Three inductive sensors on the floor of a linear module report the near limit, home and the far limit. This part rides under the carriage and triggers all three.

- The carriage's underside passes 4.6 mm above the sensors' faces and has two M3 threads 30 mm apart along the travel.
- Sensors: 8 mm wide, range 2.5 mm on mild steel.
- Near-limit and home sensors are 57 mm apart (56 on the vertical axis). The leading edge must reach the first 3 mm (there 2 mm) past the stroke's end; the trailing edge must pass the second 4 mm before that end.
- Nothing may touch a sensor at 1 m/s.
- Dry indoor air, some grease.
- 360 a year.

Two switching points fix the length: 57 − 3 − 4 = 50 mm, and 56 − 2 − 4 gives the same. The sensors are rated on mild steel, so the part is DC01 sheet, laser-cut, drilled and countersunk in a jig, and zinc plated against rust.

Thickness sets the sensing gap. To come within 2.5 mm, the plate must be thicker than 2.1 mm. Sheet of 3.04 mm leaves 1.56 mm, well inside the range and still clear of the sensor.

That gap also decides the screws. An M3 button head is 1.65 mm high and would strike, so the holes are countersunk and the heads lie flush.

The width is 12 mm, which covers the 8 mm sensor with 2 mm to spare on each side. Corners have a 1 mm radius.

The part in CadQuery (millimetres):

```python
"""Flag. Steel target of the three sensors

Drawn upside down: z = 0 lies against the carriage, and the countersunk face looks at the sensors.
"""

import cadquery as cq

CLEAR = {3: 3.4, 4: 4.5, 5: 5.5, 6: 6.6, 8: 9, 20: 20.3, 25: 25.3}  # ISO 273 medium up to M8; 20 and 25 are not used here
SINK = {3: 6.72, 4: 8.96}  # ISO 10642 heads
THICK = 3.04
FLAG, FLAG_PITCH = (50, 12), 30

flag = (
    cq.Workplane("XY")
    .box(*FLAG, THICK, centered=(True, True, False))
    .edges("|Z")
    .fillet(1)
    .faces(">Z")
    .workplane(origin=(0, 0, THICK))
    .rarray(FLAG_PITCH, 1, 2, 1)
    .cskHole(CLEAR[3], SINK[3], 90)
)

result = flag
```
